All load on a robot's tool passes through this piece, and strain gauges on it measure that load: up to 123 N, the weight of the full 12.5 kg payload, and 10 N m, in all six directions. It must also survive 54 N m, the wrist's peak. 5,000 a year.

Both neighbours seat on one plane, z = 0. The outer one is a housing with a 74 mm H7 bore, a seat outside 29.8 mm radius, and six M4 threads on a 65 mm circle at 30°, 90° and so on. The inner one, which carries the tool, has a 32 mm round seat, a 9.97 mm pilot 3 mm high, and six M5 threads on a 21 mm circle at 0°, 60° and so on.

Above, a circuit board stands on three M3 posts on the 65 mm circle, at 60°, 180° and 300°; the posts screw into your piece. Keep it under 10 mm thick. Gauges need flat faces, 2.5 mm long.

The piece has to bend enough to measure and still survive the peak, which calls for a strong, springy metal. It's turned from 7075-T6, and the spokes are milled from the solid so that no joint can creep.

Three spokes, 5 mm wide and 8 mm high, link a 32 mm hub to the outer ring. Each ends on a 1 mm blade in front of a 19 mm slot. The blade gives along its spoke, so a side force bends the other two instead of stretching one.

With gauges at 19.5 mm radius, 7 mm from the blade, 1 N along the axis gives (1/3) x 7 / 53.3 / 71,700 = 0.6 microstrain. A tilting 54 N m puts 1360 N on one spoke, or about 270 MPa at the hub. I estimate 350 MPa at the fillet, against a yield near 500.

Plain holes take the M4 and M5 screws, and three M3 threads the posts.

The part in CadQuery (millimetres):

```python
"""Sensor flexure. Three gauged spokes carry the tool. Each ends on a blade that gives along it, so that side forces bend the other two.

A newton gives 0.8 microstrain sideways and 0.55 along the axis; the wrist's peak of 54 N m gives 2100, and 350 MPa in the root"""

import cadquery as cq

CLEARANCE = {3: 3.4, 4: 4.5, 5: 5.5, 6: 6.6, 8: 8.5}
LEAD_IN = 0.5
SLIP = 0.015  # off the radius of a spigot

SPIGOT_R = 39
BORE_R = SPIGOT_R - 2  # the radius of the housing's bore
FLEXURE = 8
FLEXURE_HUB_R = 16
FLEXURE_RING_R = 28
FLEXURE_SPOKE = 5
FLEXURE_PILOT_R = 5
BLADE_X = 26
BLADE = 1
BLADE_SPAN = 19
BLADE_SLOT = 3.4
FLEXURE_HUB_CIRCLE = 10.5
FLEXURE_CIRCLE = 32.5


def flexure_windows():
    blades = (
        cq.Workplane("XY")
        .polygon(3, 4 * BLADE_X)
        .extrude(FLEXURE)
        .rotate((0, 0, 0), (0, 0, 1), 180)
    )
    spokes = (
        cq.Workplane("XY")
        .polarArray(BLADE_X, 0, 360, 3)
        .rect(FLEXURE_RING_R, FLEXURE_SPOKE)
        .extrude(FLEXURE)
    )
    return (
        cq.Workplane("XY")
        .circle(FLEXURE_RING_R)
        .circle(FLEXURE_HUB_R)
        .extrude(FLEXURE)
        .intersect(blades)
        .cut(spokes)
        .edges("|Z")
        .fillet(2.2)
    )


flexure = (
    cq.Workplane("XY")
    .circle(BORE_R - SLIP)
    .circle(FLEXURE_PILOT_R)
    .extrude(FLEXURE)
    .faces("|Z")
    .edges()
    .chamfer(LEAD_IN)
    .cut(flexure_windows())
)

blade_slots = (
    cq.Workplane("XY")
    .polarArray(BLADE_X + BLADE + BLADE_SLOT / 2, 0, 360, 3)
    .slot2D(BLADE_SPAN, BLADE_SLOT, 90)
    .extrude(FLEXURE)
)

result = (
    flexure.cut(blade_slots)
    .faces(">Z")
    .workplane(origin=(0, 0, 0))
    .polarArray(FLEXURE_HUB_CIRCLE, 0, 360, 6)
    .hole(CLEARANCE[5])
    .polarArray(FLEXURE_CIRCLE, 30, 360, 6)
    .hole(CLEARANCE[4])
    .polarArray(FLEXURE_CIRCLE, 60, 360, 3)
    .hole(3)
)
```
